Closes the back of a sealed electronics box on a pipe crawler, and carries and cools three motor driver boards. 12 a year; IP65.

Positions from the middle of the box's foot (x across, z up), in mm.
- Box rim: 172 wide and 84 high, with a hump to 113 in the middle. A flat gasket lies on it.
- Eight M3 screws: (±81.5, 4.5), (±28, 3.3), (±81.5, 79.5), (±17, 109.7).
- Boards: 48 wide, 66 high, centred at x -49.5, 0 and 49.5, z 42. Each has two M3 screws, 28 above and below its centre.
- Under each board the power stage is 3.5 high, and a 3 mm heat pad squeezes to 2.5.
- A locator's stay is screwed on outside: M3 at (-66, 16) and (-76, 62).

The boards' heat has to leave through this lid, so it is aluminium, and one piece with the bosses that hold them. It is milled from plate.

Six bosses, 8 mm across, stand 6 mm high. That is the 3.5 mm power stage plus the 2.5 mm squeezed pad, so tightening a board's screws also presses its pad home. Their M3 threads run the full height of the boss.

The lid is 6 mm thick. The stay's threads outside are 4.2 mm deep, and with the core hole's run-on of 1 mm, 0.8 mm of metal remains, so the stay's screws open no way for water. These two holes are finished with a flat-ended 2.5 mm cutter, 5.2 mm deep: at that depth an ordinary drill's point would go 0.75 mm further and leave only 0.05 mm. The thickness also keeps the rim flat on its gasket between eight screws.

The outline follows the box's rim, hump included, so one gasket shape fits both. With the boards on the lid, all three come away together for service, and the box behind is free for plugs and leads. Two shallow grooves, 0.6 mm deep, run across the outside.

CAD program (build123d, mm):

```python
"""Rear lid."""

import math
from functools import cache
from build123d import *

PITCH = {3: 0.5, 4: 0.7, 5: 0.8, 6: 1, 8: 1.25, 10: 1.5, 12: 1.5, 16: 1.5, 20: 1.5}  # from M12 on they are fine threads, EN 60423
CLEAR = {3: 3.4, 4: 4.5, 5: 5.5, 6: 6.6, 8: 9, 10: 10.5}
STAY_SCREWS = [(-66, 16), (-76, 62)]
DRIVER_SCREWS = (-28, 28)
BOSS_H = 6
REAR_X = 86
REAR_H = 84
REAR_HUMP = 113
LID_T = 6
REAR_LID_SCREWS = [(s * x, z) for s in (-1, 1) for x, z in ((81.5, 4.5), (28, 3.3), (81.5, 79.5), (17, 109.7))]
REAR_BOARDS = (-49.5, 0, 49.5)
REAR_BOARD_Z = 42
REAR_SEAMS = (11, 72)
X, Y, Z = Vector(1, 0, 0), Vector(0, 1, 0), Vector(0, 0, 1)


def at(point, way=Z, x=None):
    """A place whose z axis points along way."""
    return Location(Plane(origin=point, z_dir=way, x_dir=x or (Y if abs(Vector(way).X) > 0.9 else X)))


def seats(way, level, spots):
    """Places on the face that looks along way, at that coordinate; spots are its other two coordinates."""
    axis = max(range(3), key=lambda i: abs(tuple(way)[i]))
    return [at((*spot[:axis], level, *spot[axis:]), way) for spot in spots]


def rect(u0, u1, v0, v1, r=0):
    with BuildSketch() as sketch:
        with Locations(((u0 + u1) / 2, (v0 + v1) / 2)):
            RectangleRounded(abs(u1 - u0), abs(v1 - v0), r) if r else Rectangle(abs(u1 - u0), abs(v1 - v0))
    return sketch.sketch


def panel(length, width, r=0):
    return rect(-length / 2, length / 2, -width / 2, width / 2, r)


def disc(d, *spots):
    with BuildSketch() as sketch:
        with Locations(*(spots or [(0, 0)])):
            Circle(d / 2)
    return sketch.sketch


def outline(*corners):
    """A polygon; a third number rounds that corner."""
    points = [c[:2] for c in corners]
    turn = sum(a[0] * b[1] - a[1] * b[0] for a, b in zip(points, points[1:] + points[:1]))
    face = Face(Wire.make_polygon(points if turn > 0 else points[::-1]))
    for u, v, r in (c for c in corners if len(c) == 3):
        face = face.fillet_2d(r, [face.vertices().sort_by_distance((u, v, 0))[0]])
    return Sketch([face])


def mirrored(*half):
    """A polygon that is symmetric about u = 0, from its corners at u > 0."""
    return outline(*half, *((-c[0], *c[1:]) for c in half[::-1]))


def pad(sketch, axis, start, end, mode=Mode.ADD):
    """Extrudes a sketch along an axis. Its u and v are the other two axes, in the order x, y, z."""
    plane = Plane.YZ.offset(start) if axis == X else Plane.XZ.offset(-start) if axis == Y else Plane.XY.offset(start)
    extrude(plane * sketch, amount=abs(end - start), dir=axis * math.copysign(1, end - start), mode=mode)


def cut(sketch, axis, start, end):
    pad(sketch, axis, start, end, Mode.SUBTRACT)


def section(*corners):
    """Half the section of a round piece, from (diameter, z); a third number chamfers that corner."""
    points, spots = [], [Vector(c[0] / 2, c[1]) for c in corners]
    for k, c in enumerate(corners):
        near = (spots[k - 1], spots[(k + 1) % len(spots)])
        points += [spots[k] + (n - spots[k]).normalized() * c[2] for n in near] if len(c) == 3 else [spots[k]]
    return Plane.XZ * outline(*((p.X, p.Y) for p in points))


def sunk(places, *corners):
    """Cuts a round hole of that section, which runs down from z = 0, at each place."""
    tool = Solid.revolve(section((0, 0), *corners, (0, corners[-1][1])).face(), 360, Axis.Z)
    with Locations(*places):
        add(tool, mode=Mode.SUBTRACT)


def drill(places, d, depth):
    sunk(places, (d, 0), (d, -depth))


def tap(places, m, depth):
    """A blind thread, with the core hole running on under it."""
    core = m - PITCH[m]
    sunk(places, (m, 0), (m, -depth), (core, -depth), (core, -depth - 2 * PITCH[m]))


def board_bosses(spots, level, way):
    pad(disc(8, *spots), Z, level, level + way * BOSS_H)
    tap(seats(way * Z, level + way * BOSS_H, spots), 3, 6)


def rear_outline(inset=0, r=4):
    return mirrored((REAR_X - inset, inset, r), (REAR_X - inset, REAR_H - inset, r), (51 - inset * 0.4, REAR_H - inset, 10), (23 - inset * 0.4, REAR_HUMP - inset, 10))


def rear_board_screws():
    return [(x, REAR_BOARD_Z + v) for x in REAR_BOARDS for v in DRIVER_SCREWS]


@cache
def make_rear_lid():  # x across and y up from the middle of the box's foot, so y is the brief's z; z forward from its inner face, into the box
    with BuildPart() as p:
        pad(rear_outline(), Z, -LID_T, 0)
        board_bosses(rear_board_screws(), 0, 1)
        drill(seats(Z, 0, REAR_LID_SCREWS), CLEAR[3], LID_T)
        tap(seats(-Z, -LID_T, STAY_SCREWS), 3, 4.2)
        for v in REAR_SEAMS:
            cut(Pos(0, v) * panel(2 * REAR_X, 2.7), Z, -LID_T, 0.6 - LID_T)
    return p.part


result = make_rear_lid()
```
